- Guard for one half of a crate store, where stacks of crates move up and down. Two equal walls, one turned half round, must close all four sides.
- Datum: the store's middle; x outward, y along the store, heights from a ledge on which the wall stands.
- The ledge has M5 threads at x = 266, y = 0 and ±530.
- A top rail has its outer face at x = 246 and M5 threads at height 1,059, y = 0 and ±530. The store frame is welded, so this height can be 2 mm out.
- The frame's ends, with their plugs, lie at y = ±624; the walls meet at x = 0.
- Other guards occupy the ledge beyond y = ±600, where their sheet lies 1 mm higher than the ledge.
- It keeps hands out and carries no load but its own weight. One person should be able to lift it off.
- Humid air. 120 a year.

The wall only has to keep its shape and be light. I use 0.8 mm 5052, which bends without cracking and resists damp. At about 1.9 m² it weighs some 4 kg.

It is bent as a tall U. The long side lies against the top rail, and two returns run in to the middle, 2 mm clear of the frame's ends. There each return ends in an outward flange, 18 mm deep. The flanges of the two walls lie together as standing seams, with three screws in each. The seams also stiffen the free edges, which would otherwise flap. As the U is alike on both sides of y = 0, its flanges and holes meet those of a second one turned half round, and one pattern makes both walls.

A foot flange, 1,196 mm long, rests on the ledge and takes three screws. At the top the holes are slots, 4 mm longer in height, so the wall can sit on its ledge while the rail is slightly high or low.

CAD program (build123d, mm):

```python
"""Store wall. The middle of the store is x = 0, y = 0; z is the height over the floor, and the ledge on which the wall stands lies at z = 816. Its two returns meet those of the other wall in standing seams."""

from build123d import *

PANEL_HOLE = 6.5
FOOT_L = 120
STACKS_Y, PORTALS_Y, PORTAL_Z, STORE_TOP = (1400, 1850, 2300), (1190, 2510), 735, 1885  # 15 crates a stack
STACK_X = 226
STACK_Y = 151
STORE_TUBE = 30
STORE_RAIL_H = 50
TOP_TUBE = 20
STORE_GUARD_T = 1
STORE_WALL_T = 0.8
WALL_SEAM = 18
WALL_SEAM_Z = (930, 1380, 1830)
X = Vector(1, 0, 0)
Z = Vector(0, 0, 1)
STANDING = (Align.CENTER, Align.CENTER, Align.MIN)
CUT, BOTH = Mode.SUBTRACT, (-1, 1)


def at(point, z=Z, x=None):
    return Plane(point, x_dir=x, z_dir=z).location


def rod(d, length, way, points, mode=Mode.ADD):
    with Locations(*[at(p, way) for p in points]):
        Cylinder(d / 2, length, align=STANDING, mode=mode)


def drill(d, depth, way, points):
    rod(d, depth, way, points, CUT)


def outline(points, plane=Plane.XZ, radii=()):
    """A closed sketch through the points; radii: (point, radius) for the corners that are rounded."""
    turn = sum(a[0] * b[1] - b[0] * a[1] for a, b in zip(points, [*points[1:], points[0]]))
    with BuildSketch(plane) as sketch:
        Polygon(*(points if turn > 0 else points[::-1]), align=None)
        for corner, radius in radii:
            fillet(sketch.vertices().sort_by_distance(tuple(corner))[0], radius)
    return sketch.sketch


def slot(a, b, width, plane=Plane.XY):
    a, b = Vector(a), Vector(b)
    with BuildSketch(plane) as sketch:
        SlotCenterPoint((a + b) / 2, b, width)
    return sketch.sketch


def strip_corners(points, t):
    """The far face of a strip, t thick, that lies to the left of the points."""
    ways = [(Vector(b) - Vector(a)).normalized() for a, b in zip(points, points[1:])]
    lefts = [Z.cross(w) for w in (ways[0], *ways, ways[-1])]
    return [tuple(Vector(p) + (a + b) * (t / (1 + a.dot(b))))[:2] for p, a, b in zip(points, lefts, lefts[1:])]


def folded(points, t, radius, plane):
    """The section of a bent strip: the points run along the outside of its bends, the metal lies to their left."""
    inner = strip_corners(points, t)
    return outline([*points, *inner[::-1]], plane, [*((p, radius + t) for p in points[1:-1]), *((p, radius) for p in inner[1:-1])])


STORE_SCREWS_Y = (1320, 1850, 2380)
STORE_RAIL_Z = PORTAL_Z + STORE_TUBE
STORE_MIDDLE = sum(PORTALS_Y) / 2
STORE_RAIL_TOP = STORE_RAIL_Z + STORE_RAIL_H
LEDGE_SCREWS_X = (STACK_X + 13, STACK_X + 40)
TOP_RAIL_L = STACKS_Y[-1] - STACKS_Y[0] + 2 * STACK_Y + 2 * TOP_TUBE
STORE_GUARD_HALF, STORE_WALL_X, STORE_WALL_HALF = (PORTALS_Y[1] - PORTALS_Y[0] - FOOT_L) / 2 - 2, STACK_X + TOP_TUBE, TOP_RAIL_L / 2 + 5
STORE_SCREWS = [y - STORE_MIDDLE for y in STORE_SCREWS_Y]
WALL_FOOT = STORE_RAIL_TOP + STORE_GUARD_T
WALL_SEAM_Y = STORE_WALL_HALF + WALL_SEAM - 7

t, x, y, low, seam, top = STORE_WALL_T, STORE_WALL_X, STORE_WALL_HALF, WALL_FOOT + 2, WALL_SEAM_Z[0] - 50, STORE_TOP
with BuildPart() as part:
    extrude(folded([(2, -y - t), (x + t, -y - t), (x + t, y + t), (2, y + t)], t, t, Plane.XY.offset(low)), top - low)
    extrude(folded([(x, low + 10), (x, WALL_FOOT), (LEDGE_SCREWS_X[1] + 12, WALL_FOOT)], t, t, Plane.XZ), STORE_GUARD_HALF, both=True)
    for strip in ([(10, -y), (0, -y), (0, -y - WALL_SEAM)], [(0, y + WALL_SEAM), (0, y), (10, y)]):
        extrude(folded(strip, t, t, Plane.XY.offset(seam)), top - seam)
    drill(PANEL_HOLE, t, Z, [(LEDGE_SCREWS_X[1], along, WALL_FOOT) for along in STORE_SCREWS])
    drill(PANEL_HOLE, t, X, [(0, s * WALL_SEAM_Y, z) for s in BOTH for z in WALL_SEAM_Z])
    for along in STORE_SCREWS:
        extrude(slot(*((along, top - TOP_TUBE / 2 + s * 2) for s in BOTH), PANEL_HOLE, Plane.YZ.offset(x)), t, mode=CUT)

result = part.part
```
